The open, ribbed side of a robot's drive wheel would collect hair and grit. This part covers it and is held by the screw that fixes the wheel to its axle.

Datum: the wheel's inboard face, depths going into the wheel.
- The wheel's rim is 54.8 mm across inside at the face and may carry a small moulding scar there.
- Its ribs begin at a depth of 1.8 mm and stop 5 mm from the axis; its centre, 11.6 mm across, begins at 5.7 mm.
- Screw: 2.9 × 9.5 mm, head 5.5 mm across and 2.4 mm high. It must reach at least 5 mm into the axle, whose end is at 7.7 mm.
- Nothing may stand out of the wheel's face.
- Damp floors, dust; 200,000 a year.

A flat disc does the covering: 53.8 mm across and 1.7 mm thick, which ends just short of the ribs. The 0.5 mm gap all round clears the scar in the rim.

The screw decides the middle. With its head on the face, it would stand out and be too short. So I sink it in a well 9 mm across outside, whose end rests on the wheel's centre at 5.7 mm. The well's floor is 1.4 mm thick, which puts the head's seat at 4.3 mm and its top 1.9 mm below the face. From there the screw passes 3.4 mm and bites 6.1 mm into the axle.

The clamping force goes straight through the well's floor, so the thin disc is not bent. ABS is stiff enough, and the piece leaves a plain two-part mould with a flat parting.

The model, in OpenSCAD:

```openscad
// Hub cap.

$fn = 180;

DRAFT = 0.6;
CLEAR = 3.2;  // for a 2.9 screw
WHEEL_Y = 102;
HUB_R = 29;
ARM_Y = 120.7;

HUB_SEAT = ARM_Y - 3.3 - WHEEL_Y;  // against the axle's shoulder
HUB_NOSE = HUB_SEAT - 9.7;
CAP_T = 1.4;
HUB_CAP_R = HUB_R - 2.1;  // leaves room for its gate's scar in the hub's rim

eps = 0.01;

// Round post standing on z = 0, d across at the tip.
module boss(d, height) {
    cylinder(h = height, r1 = d / 2 + height * tan(DRAFT), r2 = d / 2);
}

// Drafted hole from z = 0, d across at its inner end.
module cored(d, depth) {
    translate([0, 0, -eps])
        boss(d, depth + eps);
}

module bore(d, height) {
    translate([0, 0, -eps])
        cylinder(h = height + 2 * eps, d = d);
}

module ring_groove(r, width, depth) {
    translate([0, 0, -eps])
        linear_extrude(depth + eps)
            difference() {
                circle(r + width / 2);
                circle(r - width / 2);
            }
}

difference() {
    union() {
        rotate_extrude()
            polygon([
                [0, 0], [HUB_CAP_R, 0], [HUB_CAP_R, 1.3],
                [HUB_CAP_R - 0.3, 1.7], [0, 1.7]
            ]);
        boss(9, HUB_NOSE);  // well for the hub screw
    }
    cored(6.2, HUB_NOSE - CAP_T);
    bore(CLEAR, HUB_NOSE);
    ring_groove(22, 0.6, 0.3);
}
```
